A belt unit of about 300 kg, which flattens bags on a 25° slope, floats on four parallel links that must let it rise 78 mm; 120 links are needed a year. Each link joins two M12 pivots exactly 300 mm apart through rubber-metal bushes with a 32 mm outer shell 20 mm long and a 25.4 mm sleeve, clamped between a flat pad and a bolt head, and the link has to stay clear of both. If a bag jams, weight and belt pull along the slope reach 3.3 kN, and two links may have to take it all; dust is constant.

Rubber bushes suit this joint: the swing is only 15°, since 300 x sin 15° = 78 mm, and they need no grease in the dust. The link's real task is to hold two bushes at equal centres, or the four links would fight each other.

It is a flat S235 bar with round ends, 360 x 60 x 12.7 mm, laser-cut. Both 32 mm bores are then drilled and reamed, because a cut edge is too rough for a press fit.

The thickness grips the bush over 12.7 of its 20 mm and leaves 6.35 mm of air to the pad and to the bolt head. Strength is not the limit. With 1.65 kN in one link, the section beside a bore is (60 − 32) x 12.7 = 356 mm², or 5 MPa. The 14 mm of metal round each bore keeps the press fit tight.

The part in CadQuery (millimetres):

```python
"""Shaper link."""

import cadquery as cq

T13 = 12.7
PIVOT_D = 32
PIVOT_L = 25.4
PIVOT_OUT = (PIVOT_L + T13) / 2  # from the pad to the far face of the link
LINK_L = 300

link = (
    cq.Workplane("XY")
    .workplane(offset=PIVOT_OUT)
    .center(LINK_L / 2, 0)
    .slot2D(LINK_L + 60, 60)
    .pushPoints([(-LINK_L / 2, 0), (LINK_L / 2, 0)])
    .circle(PIVOT_D / 2)
    .extrude(-T13)
)

result = link
```
